Design the right side wall of a ventilated transformer case; 3,000 a year. Datum: floor under the middle of the outer face, x inward, y rearward, z up. All screws are 1/4 in.

- **Floor pan:** top z 74, rim to z 98 between y ±140; screws y ±128, z 84.
- **Front panel:** inner face y -227.5; screws x 16.5, z 165, 333, 501, 669. Its lip ends at x 28.5 and pulls straight out.
- **Rear panel:** inner face y 227.5, edge x 28.5; screws x 48.5, z 84, 368, 652. Its lip ends at x 78.
- **Lid:** 7 kg, underside z 817.5, inside bends 1.5. Its skirt hangs 1.75 outside the wall; screws y ±152, z 795.
- **Vent ledge:** fixed inside, y ±220, z 718 to 739.5.
- **Conduit:** trade size 2 (hole 63, locknut 81) near front and rear, below the lugs' mouths at z 188; shut until used.

Indoors, occasional drips.

This wall joins pan, panels and lid, and offers two conduit entries that stay closed until needed. It is 1.5 mm DC01 sheet, turret punched, bent and powder coated, with weld nuts for the panel and lid screws.

- **Flanges:** the front one is 27 wide and the rear one 76.5, so each panel's lip passes with 1.5 to spare. The rear one is wider because the rear lip ends further in.
- **Top:** the wall ends at z 817.5 and carries the lid. The flanges stop 2 lower, clear of the lid's bends.
- **Dimples:** raised 1.5 round the lid screws, they fill the space to the skirt but for 0.25, so the screws do not pull it in.
- **Knockouts:** two of 63 at y ±180, z 118, pushed in by 0.8 of the 1.5. A locknut there clears the pan by 118 - 40.5 - 74 = 3.5, and the entries lie 70 below the lugs' mouths. Each is cut right through round its edge but for two ties 3 wide, at its front and rear. If it were only pushed in, 0.7 of metal would join it to the wall all round, and π × 63 × 0.7 = 139 mm² at about 250 MPa takes 35 kN to shear, too much for a hammer. The ties leave 2 × 3 × 0.7 = 4.2 mm², or about 1 kN.
- A lanced hook hole sits at mid-depth, from z 743.

The model, in CadQuery:

```python
"""Right side. Here x runs outward from the outer face, against the brief's, so the wall lies at negative x."""

import math
import cadquery as cq

both = (-1, 1)
height = 819
case_w, case_d = 597, 455
case_bottom = 70
sheet, sheet_r = 1.5, 1.5
sheet_bend = sheet + sheet_r
relief = 2
corner_r = 3.5
screw_hole = 8
base_screw_z, base_screw_y = 84, 128
lid_screw_y, lid_screw_z = 152, 795
dimple_d, dimple_h = 16, 1.5  # spaces the lid's skirt off the side
front_cover = dict(opening=543, screw_x=282, screw_z=165, screw_step=168, screw_rows=4)
rear_cover = dict(opening=444, screw_x=250, screw_z=base_screw_z, screw_step=284, screw_rows=3)
covers = (front_cover, rear_cover)
hook_w, hook_l, hook_z, hook_angle = 36, 28, 745, 45
small_hole, small_y, small_z = 63, 180, 118  # conduit of trade size 2; a locknut of 81 turns clear of the pan
knockout_h = 0.8
knockout_slit, tie_w = 0.15, 3  # the cut round a knockout, and the two ties that hold it
right_knockouts = [(small_hole, s * small_y, small_z) for s in both]  # load at the front, supply at the rear, both lower than the lugs' mouths


def flange_screw_levels(cover):
    return [cover["screw_z"] + k * cover["screw_step"] for k in range(cover["screw_rows"])]


top = height - sheet
near, far = ((case_w - cover["opening"]) / 2 for cover in covers)
half, m = case_d / 2, sheet / 2
lean = math.radians(hook_angle)

side = (
    cq.Workplane("XY", origin=(0, 0, case_bottom))
    .polyline([
        (-near, -half), (0, -half), (0, half), (-far, half),
        (-far, half - sheet), (-sheet, half - sheet), (-sheet, sheet - half), (-near, sheet - half),
    ])
    .close()
    .extrude(top - case_bottom)
)
side = side.edges("|Z").edges(">>X[-2]").fillet(corner_r)
side = side.edges("|Z").edges(">X").fillet(corner_r + sheet)

# The flanges' tops clear the lid's bends
side = side.cut(
    cq.Workplane("XY", origin=(0, 0, top))
    .pushPoints([(0, s * half) for s in both])
    .box(case_w, 2 * (corner_r + sheet + relief), 2 * relief)
)
for s, cover in zip(both, covers):
    side = side.cut(
        cq.Workplane("XZ", origin=(0, s * half, 0))
        .pushPoints([(cover["screw_x"] - case_w / 2, z) for z in flange_screw_levels(cover)])
        .circle(screw_hole / 2)
        .extrude(s * sheet)
    )

lid_screws = [(s * lid_screw_y, lid_screw_z) for s in both]
base_screws = [(s * base_screw_y, base_screw_z) for s in both]
cone = cq.Solid.makeCone(dimple_d / 2 + dimple_h, dimple_d / 2, dimple_h)
dimples = cq.Workplane("YZ").pushPoints(lid_screws).eachpoint(lambda loc: cone.moved(loc), True)
side = side.union(dimples).cut(dimples.translate((-sheet, 0, 0)))

side = side.cut(
    cq.Workplane("YZ", origin=(-sheet_bend, 0, 0))
    .pushPoints(lid_screws + base_screws)
    .circle(screw_hole / 2)
    .extrude(2 * sheet_bend)
)
reach = hook_l - hook_w / 2
side = side.cut(
    cq.Workplane("YZ", origin=(-sheet_bend, 0, 0))
    .moveTo(-hook_w / 2, hook_z - relief)
    .lineTo(hook_w / 2, hook_z - relief)
    .lineTo(hook_w / 2, hook_z + reach)
    .threePointArc((0, hook_z + hook_l), (-hook_w / 2, hook_z + reach))
    .close()
    .extrude(2 * sheet_bend)
)

# The tongue of the hook hole leans inward
tongue_r = hook_w / 2 - relief
mitre = m * math.tan(lean / 2)
end_x, end_z = -m - reach * math.sin(lean), hook_z + reach * math.cos(lean)
across_x, across_z = m * math.cos(lean), m * math.sin(lean)
tongue = (
    cq.Workplane("XZ", origin=(0, tongue_r, 0))
    .polyline([
        (-sheet, hook_z - relief),
        (0, hook_z - relief),
        (0, hook_z + mitre),
        (end_x + across_x, end_z + across_z),
        (end_x - across_x, end_z - across_z),
        (-sheet, hook_z - mitre),
    ])
    .close()
    .extrude(2 * tongue_r)
    .edges(cq.selectors.NearestToPointSelector((0, 0, hook_z + mitre)))
    .fillet(sheet_r + sheet)
    .edges(cq.selectors.NearestToPointSelector((-sheet, 0, hook_z - mitre)))
    .fillet(sheet_r)
)
tongue_plane = cq.Plane(origin=(-m, 0, hook_z), xDir=(0, 1, 0), normal=(math.cos(lean), 0, math.sin(lean)))
tongue_end = (
    cq.Workplane(tongue_plane)
    .workplane(offset=-m)
    .moveTo(-tongue_r, reach)
    .threePointArc((0, reach + tongue_r), (tongue_r, reach))
    .close()
    .extrude(sheet)
)
side = side.union(tongue.union(tongue_end))

for d, y, z in right_knockouts:
    spot = cq.Workplane("YZ").center(-y, z)
    hole = spot.circle(d / 2).extrude(-sheet)
    knockout = spot.circle(d / 2 - knockout_slit).extrude(-sheet)
    # One bar through the knockout makes both ties; its ends lie within the wall
    ties = spot.rect(d + tie_w, tie_w).extrude(knockout_h - sheet)
    side = side.cut(hole).union(knockout.union(ties).translate((-knockout_h, 0, 0)))

result = side
```
